A 14 kg battery, 330 mm wide and 175 long, stands on skids in a grinder's body and is pulled out forward for exchange. It must not jump off its skids at jolts of 3 g, yet nobody should have to undo the restraint to change it. From the middle of the bay and the deck's top: the battery's top is at 180 mm, with its edges rounded to 4 mm, M6 threads in the deck lie 180 mm to each side, halfway along the battery, and cabinet walls stand at 203 mm; a plug rises 20 mm from the battery between 8 and 52 mm behind its front edge. The bay is closed but can be damp, and 120 are needed.

A fixed hoop answers both wishes: the battery slides out under it, and the hoop stays on the deck. It is one strip of 2 mm S235, 50 mm wide, laser cut and folded with four bends, then zinc plated.

Its inside is 331 × 180.5 mm, half a millimetre free on each side and above. The battery can slide but hardly lift. Placed over the battery's middle, the hoop stands 10.5 mm behind the plug, which moves away from it on the way out.

At 3 g the battery pushes up with 412 N. The flat, stiff case bears near the hoop's corners, so each leg pulls with about 206 N. The feet turn outward, where a key reaches the screws, and bend over 13.5 mm, up to the screw's axis. There the 6.6 mm hole leaves 43.4 mm of the strip, with a section modulus of 28.9 mm³: 206 × 13.5 / 28.9 = 96 MPa, where S235 yields at 235. They end at 190.5 mm, clear of the cabinets.

The part in FreeCAD (millimetres):

```python
"""Battery strap."""

import math
import FreeCAD as App
import Part
from FreeCAD import Vector

SIDES = (-1, 1)
CLEAR = {3: 3.4, 4: 4.5, 5: 5.5, 6: 6.6, 8: 9, 10: 11, 12: 13.5, 16: 18.5}

BATTERY_X = (238, 413)
BATTERY_Y = 165
BATTERY_H = 165
SKID_H = 15
STRAP_X = sum(BATTERY_X) / 2
STRAP_SCREWS = [(STRAP_X, s * (BATTERY_Y + 15)) for s in SIDES]


def outline(corners, x):
    """A face across x through right-angled corners (y, z, radius), the last of them sharp."""
    points = [Vector(x, y, z) for y, z, _ in corners]
    edges, last = [], points[-1]
    for k, p in enumerate(points):
        r = corners[k][2]
        a = (points[k - 1] - p).normalize()
        b = (points[(k + 1) % len(points)] - p).normalize()
        start, end = p + a * r, p + b * r
        edges.append(Part.LineSegment(last, start).toShape())
        if r:
            middle = p + (a + b) * (r - r / math.sqrt(2))
            edges.append(Part.Arc(start, middle, end).toShape())
        last = end
    return Part.Face(Part.Wire(edges))


def make_battery_strap():
    """A hoop that stays on the deck; the battery slides out under it.

    y = 0 is the bay's middle and z = 0 the deck's top; x runs to the rear, with the battery's front edge at 238."""
    y, high, t = BATTERY_Y + 0.5, SKID_H + BATTERY_H + 0.5, 2
    r = t  # inside radius of the bends
    section = outline([
        (-y - 25, 0, 0),
        (-y, 0, r + t),
        (-y, high, r),
        (y, high, r),
        (y, 0, r + t),
        (y + 25, 0, 0),
        (y + 25, t, 0),
        (y + t, t, r),
        (y + t, high + t, r + t),
        (-y - t, high + t, r + t),
        (-y - t, t, r),
        (-y - 25, t, 0),
    ], STRAP_X - 25)
    part = section.extrude(Vector(50, 0, 0))
    for sx, sy in STRAP_SCREWS:
        part = part.cut(Part.makeCylinder(CLEAR[6] / 2, t + 2, Vector(sx, sy, -1)))
    return part


result = make_battery_strap()
Part.show(result)
```
